- A driverless truck's bumper is held at both flanks; this part holds up its stern. One per truck, 400 a year.
- Datum: steering axis (x forward, y left), floor (z), mm.
- Top: deck underside at z 320. Bottom: bumper plate's upper face at z 36.35, with an M8 screw coming up through the plate at (-166, 0).
- Two bosses for the plastic skirt, 15.9 mm across, end on its rear side at z 186 and 290. The skirt's inside is at x -210.
- Room: the gear guard reaches back to x -146, the skirt stands at x -210.
- Load: half of a 10 kg bumper, about 50 N, and three times that over sills. Pushes along the truck go into the flank mounts.
- Indoor use, floor dust.

The load is 150 N at most, so strength doesn't size this part; the thread and the bosses do. A 19.05 mm square bar leaves 5.5 mm of steel around an M8 thread and gives the skirt bosses a flat face wider than their 15.9 mm.

It is mild steel, sawn to 283.65 mm, which fills the height between deck and bumper plate. The top is welded to the deck. The foot is tapped M8, 18 mm deep, so the bumper comes off downwards with one screw here.

Centred at x -166, the bar keeps 10 mm from the gear guard and leaves 34 mm behind it for the bosses. At 150 N over 363 mm² the stress is below 1 MPa.

The part in OpenSCAD (millimetres):

```openscad
// Bumper stay.

$fn = 96;

T6 = 6.35;
DECK_Z = 320;
BUMPER_STAY_X = -166;
BUMPER_STAY = 19.05;
BUMPER_Z = [30, 76];
BUMPER_DECK = BUMPER_Z[0] + T6;

SCREW_D = 8;
PITCH = 1.25;
TAP_DRILL = 6.8;
TAP_DEEP = 18;

// Tapped hole upward from the origin, drilled three pitches deeper.
module tap_blind(d, drill, pitch, deep) {
    translate([0, 0, -1])
        cylinder(d = d, h = deep + 1);
    cylinder(d = drill, h = deep + 3 * pitch);
}

translate([BUMPER_STAY_X, 0, BUMPER_DECK])
    difference() {
        translate([-BUMPER_STAY / 2, -BUMPER_STAY / 2, 0])
            cube([BUMPER_STAY, BUMPER_STAY, DECK_Z - BUMPER_DECK]);
        tap_blind(SCREW_D, TAP_DRILL, PITCH, TAP_DEEP);
    }
```
